Five places in an optical instrument need a light guide held square to a flat face, in line with a beam hole. Each year takes 3,000 of these holders.

Datum: the beam axis on the mounting face, z outward.

- Guide end: a steel ferrule 8 mm in diameter and 30 long, which must reach the mounting face. At one place the 8 mm end of a lamp tube slides in instead.
- The face has M3 threads 18.5 mm either side of the axis, on the x line.
- At some places a motor flange runs parallel to that line, its edge 5.7 mm from the axis.
- A service engineer must be able to take the ferrule out and put it back without disturbing the holder, using one hex key from the +x end.
- Load: only the pull of a fibre bundle bent at 50 mm.
- Indoors, dry.

The motor flange decides the width. At 11 mm the holder clears it by 0.2 mm and still has about 1.5 mm of wall beside the bore. That is thin, and the set screw's clamping force pulls on it. Fully tightened, at about 0.9 N m, an M3 screw presses with some 1,500 N. If only 8 mm of the height takes that, on both sides of the bore, the stress is about 63 MPa; 6061-T6 yields at some 240, so the wall holds.

The base is 46 by 11 by 4 mm with 3.4 mm holes for the two screws. An 18 mm long upstand brings the height to 14 mm, so the ferrule is guided over nearly twice its diameter and stays square. The bore is 8.03 mm and runs right through, so the ferrule's end can stand at the face; a small lead at the mouth helps it in.

One M3 set screw, 10 mm up, clamps the ferrule. It enters through the long end of the upstand, where there is 5 mm of metal for thread; the narrow sides have far too little. I mill it from aluminium and drill that one cross hole in a jig. Tumbling removes the outer burrs. It does not surely reach the one that the thread raises inside the bore, which would stop the ferrule at 0.03 mm of play, so I ream the bore to size last, after tapping.

The model, in CadQuery:

```python
"""Fibre port."""

import cadquery as cq

CLEAR = {2.5: 2.9, 3: 3.4, 4: 4.5, 6: 6.6}
SLIP = 0.03
LEAD = 0.4

PORT_PITCH = 37

plate = (
    cq.Workplane("XY")
    .box(PORT_PITCH + 9, 11, 4, centered=(True, True, False))
    .edges("|Z")
    .fillet(1)
    .faces(">Z")
    .workplane(origin=(0, 0, 4))
    .rarray(PORT_PITCH, 1, 2, 1)
    .hole(CLEAR[3])
)

block = cq.Workplane("XY", origin=(0, 0, 4)).box(18, 11, 10, centered=(True, True, False))

port = (
    plate.union(block)
    .faces(">Z")
    .workplane(origin=(0, 0, 14))
    .hole(8 + SLIP)
    .faces(">Z")
    .edges("%CIRCLE")
    .chamfer(LEAD)
    .cut(cq.Workplane("YZ", origin=(9, 0, 10)).circle(3 / 2).extrude(-7))
)

result = port
```
